A round air chamber, 29 mm in diameter and 18 mm long, needs a fixed divider between its two ports. It also ends the vane's 90° swing at one end; a second stopper ends it at the other. The divider locates in 5 mm pockets, 2 mm deep, at radius 10.5 mm in both end walls, and carries a nitrile frame seal 1.6 mm wide that presses on the walls and on a turning hub of 10.4 mm. The vane is 5 mm thick over its rubber and must stop with its middle plane square to the divider's. Air enters through 1 mm holes, 5.5 mm to each side of the divider's middle plane and 7 mm forward of the chamber's middle, and these must stay open. At proof pressure the vane leans on it with 204 N at radius 8.5 mm, and air pushes across it with 176 N. Yearly need: 20,000, for 5 to 60 °C.

The shape is intricate and sets the swing angle, so I mould it in PBT with 30% glass, which is stiff and takes up little water. The mould parts at mid-length, with draft both ways.

A post 9.6 mm wide carries the seal groove all round. The groove is about 2 mm wide at the hub and 2.4 mm at the back, where the rubber needs room to bulge. A 4.95 mm pin at each end locates it. The pins share the 176 N, about 7 MPa in shear on their hollow section.

Two wings form the stop faces, 2.5 mm off the shaft's axis to suit half the vane's thickness. Their backs lie on the chamber wall, which takes the vane's push. They are only 11 mm long, so the air holes clear them by 1 mm. The wings are hollowed to 1.6 mm walls against sink marks. The vane lands on only one of them, but both sides are alike, so it fits either way round.

The part in CadQuery (millimetres):

```python
"""Wide stopper."""

import math
import cadquery as cq

CHAMBER_D = 29
CHAMBER_L = 18
PIN_CIRCLE_R = 10.5
PAD_T = 5
DRAFT = 0.6
STOP_END_PLAY, STOP_BACK_PLAY = 0.15, 0.04
STOP_W, STOP_NOSE_R, STOP_NOSE_W, STOP_SHOULDER_R = 9.6, 5.7, 4, 8.7
PIN_D, PIN_H, PIN_LEAD, PIN_CORE_D, STOP_WEB, STOP_WALL = 4.95, 1.8, 0.4, 2.6, 1.6, 1.6
WING_L, WING_ROOT, WING_TIP = 11, 6, 11
GROOVE_W, GROOVE_H, GROOVE_IN_R, GROOVE_OUT_R, RING_GROOVE_D, LAND_R = 2, 1.3, 7.2, 13.2, 7.6, 12
BACK_GROOVE_W = 2.4  # the chamber wall shuts this groove, so the seal has its room to bulge at the sides
CHAMBER_R, CHAMBER_END = CHAMBER_D / 2, CHAMBER_L / 2
STOP_END = CHAMBER_END - STOP_END_PLAY
GROOVE_Z = STOP_END - GROOVE_H


def both_sides(corners):
    """A half outline and its mirror image about x = 0."""
    return [*corners, *[(-u, v) for u, v in reversed(corners)]]


def within_chamber(corners):
    """A stopper's section, with its back on the chamber wall."""
    radius = CHAMBER_R - STOP_BACK_PLAY
    side = corners[-1][0]
    back = (side, -math.sqrt(radius ** 2 - side ** 2))
    return (
        cq.Workplane("XY")
        .polyline(both_sides([back, *reversed(corners)]))
        .threePointArc((0, -radius), back)
        .close()
    )


def stopper(wing, hollows=()):
    """A stopper on -y: a post with a pin at each end and a seal groove all round, and the wings that the vane lands on."""
    nose = [(STOP_NOSE_W / 2, -STOP_NOSE_R), (STOP_W / 2, -STOP_SHOULDER_R)]
    half = within_chamber(nose).extrude(GROOVE_Z, taper=DRAFT)
    half = half.union(within_chamber([nose[0], *wing]).extrude(WING_L / 2, taper=DRAFT))
    for hollow in hollows:
        half = half.cut(hollow)

    top = cq.Workplane("XY", origin=(0, 0, GROOVE_Z))
    lands = (
        top.polyline(both_sides([*nose, (STOP_W / 2, -LAND_R)]))
        .close()
        .offset2D(-0.1, "intersection")
        .extrude(GROOVE_H)
        .cut(top.center(0, -PIN_CIRCLE_R - 2).slot2D(4 + RING_GROOVE_D, RING_GROOVE_D, 90).extrude(GROOVE_H))
        .cut(top.rect(GROOVE_W + 0.2, CHAMBER_D).extrude(GROOVE_H))
    )
    half = half.union(lands)

    for start, end, width in ((0, GROOVE_IN_R, GROOVE_W), (GROOVE_OUT_R, CHAMBER_D, BACK_GROOVE_W)):
        groove = top.center(0, -(start + end) / 2).rect(width + 0.1, end - start).extrude(-GROOVE_Z, taper=DRAFT)
        half = half.cut(groove)

    pin = (
        top.center(0, -PIN_CIRCLE_R)
        .circle(PIN_D / 2)
        .extrude(GROOVE_H + PIN_H)
        .faces(">Z")
        .edges()
        .chamfer(PIN_LEAD)
    )
    core = (
        cq.Workplane("XY", origin=(0, -PIN_CIRCLE_R, 0))
        .circle(PIN_CORE_D / 2)
        .extrude(STOP_END + PIN_H, taper=-DRAFT)
    )
    half = half.union(pin).cut(core)
    return half.union(half.mirror("XY"))


def make_wide_stopper():
    inner, face, tip = STOP_W / 2 + 0.2, -PAD_T / 2 - STOP_WALL, WING_TIP - STOP_WALL
    back = [-math.sqrt((CHAMBER_R - STOP_WALL) ** 2 - x ** 2) for x in (tip, inner)]
    corners = [(inner, back[1]), (tip, back[0]), (tip, face), (inner + STOP_WALL, face), (inner, face - STOP_WALL)]
    section = cq.Sketch().polygon([*corners, corners[0]]).vertices().fillet(0.6)
    hollow = (
        cq.Workplane("XY", origin=(0, 0, WING_L / 2))
        .placeSketch(section)
        .extrude((STOP_WEB - WING_L) / 2, taper=1)
        .faces("<Z")
        .edges()
        .fillet(0.4)
    )
    return stopper([(WING_ROOT, -PAD_T / 2), (WING_TIP, -PAD_T / 2)], [hollow, hollow.mirror("YZ")])


result = make_wide_stopper()
```
